Under the body of a camera quadcopter, this part closes the clamp on four arm roots and takes the payload strapped below, up to 80 N downward at full throttle; 500 are needed a year, at low cost. With the craft's centre as origin, M3 screws come up through it at (±15, ±43), others come down from above at (±25.4, ±37.2) and must find their thread here, and screws with 5.7 mm heads at (±15.25, ±15.25) sit above it and must come out while it stays on. Cooling air has to pass up to an opening 14 x 20 mm at the centre of the plate above, and each arm lifts with 31 N, 178 mm from its outer screw.

The job is to clamp and to carry, and both happen near the arm roots, so the plate is short: about 108 x 80 mm, with four lobes reaching out under the arms. It is routed from 3 mm phenolic laminate for its price. Its strength under 80 N of payload is still to be tested, with all four arms lifting at the same time. Their lift is the heavier load: 31 N x 178 mm is 5.5 N m about an arm's outer screw, and the arm's inner end, 30 mm inboard of that screw, presses down on this plate with about 180 N.

A 3 mm sheet is too thin and soft to tap, so the screws from above go into press nuts in 4.2 mm holes. The screws from below pass 3.2 mm holes with a lead-in on the side they enter.

The board screws get 6.5 mm holes. A 5.7 mm head drops straight through, so the boards can be released without opening the arm clamp. The central window is 14 x 26 mm, as wide as the opening above and a little longer, so it doesn't choke the air.

The model, in CadQuery:

```python
"""Base plate, drawn upside down: the upper face here is its underside on the craft, where the screws from below enter."""

import math
import cadquery as cq

M3_HOLE = 3.2
CLINCH_HOLE = 4.2  # the catalogue's hole for an M3 press nut, whose knurl bites into it; drawn smooth
LEAD_IN = 0.3
PLATE_T = 3
MID_POST = (15, 43)
BASE_EDGE = [(7, -45, 4), (11, -49.5, 4), (23, -51, 8), (35, -56, 6), (41, -37, 7), (25.5, -21, 14), (22, 0, 60),
             (25.5, 21, 14), (41, 37, 7), (35, 56, 6), (23, 51, 8), (11, 49.5, 4), (7, 45, 4)]
BASE_WINDOW, KEY_HOLE = (14, 26), 6.5  # air for the speed controller, and a way to the stack screws
DIAGONAL, DIAGONAL_ANGLE, BEAM_ANGLE = 440, 36.7, 32  # angles from the x axis
MOTOR_X = DIAGONAL / 2 * math.cos(math.radians(DIAGONAL_ANGLE))
MOTOR_Y = DIAGONAL / 2 * math.sin(math.radians(DIAGONAL_ANGLE))
ROOT_SCREW = 178
ROTORS = [(-1, 1, -1, 43), (-1, -1, 1, 24), (1, 1, 1, 31), (1, -1, -1, 54)]
STACK_PITCH = 30.5


def rounded(corners):
    """A closed outline through corners (x, y, radius)."""
    arcs = []
    for k, (x, y, r) in enumerate(corners):
        p = cq.Vector(x, y)
        a, b = ((cq.Vector(*corners[(k + step) % len(corners)][:2]) - p).normalized() for step in (-1, 1))
        half = a.getAngle(b) / 2
        arcs.append((p + a * (r / math.tan(half)), p + (a + b).normalized() * (r / math.sin(half) - r), p + b * (r / math.tan(half))))
    outline = cq.Workplane("XY").moveTo(arcs[-1][2].x, arcs[-1][2].y)
    for start, middle, end in arcs:
        outline = outline.lineTo(start.x, start.y).threePointArc((middle.x, middle.y), (end.x, end.y))
    return outline.close()


def flipped(corners):
    return [(-x, y, r) for x, y, r in reversed(corners)]


def four(x, y):
    return [(side * x, end * y) for side, end, *_ in ROTORS]


def on_arm(distance, across=0.0, side=1, end=1):
    """Frame x, y of a point that lies a distance inboard of a motor, and across toward the nose or tail."""
    c, s = math.cos(math.radians(BEAM_ANGLE)), math.sin(math.radians(BEAM_ANGLE))
    return side * (MOTOR_X - distance * c - across * s), end * (MOTOR_Y - distance * s + across * c)


ROOT_HOLES = four(*on_arm(ROOT_SCREW))
STACK_HOLES = four(STACK_PITCH / 2, STACK_PITCH / 2)

window = cq.Workplane("XY").box(*BASE_WINDOW, PLATE_T, centered=(True, True, False)).edges("|Z").fillet(4)

plate = (
    rounded(BASE_EDGE + flipped(BASE_EDGE))
    .extrude(PLATE_T)
    .cut(window)
    .faces(">Z")
    .workplane(origin=(0, 0, PLATE_T))
    # M3 clearance holes with a lead-in above
    .pushPoints(four(*MID_POST))
    .cskHole(M3_HOLE, M3_HOLE + 2 * LEAD_IN, 90)
    .pushPoints(ROOT_HOLES)
    .hole(CLINCH_HOLE)
    .pushPoints(STACK_HOLES)
    .hole(KEY_HOLE)
)

result = plate
```
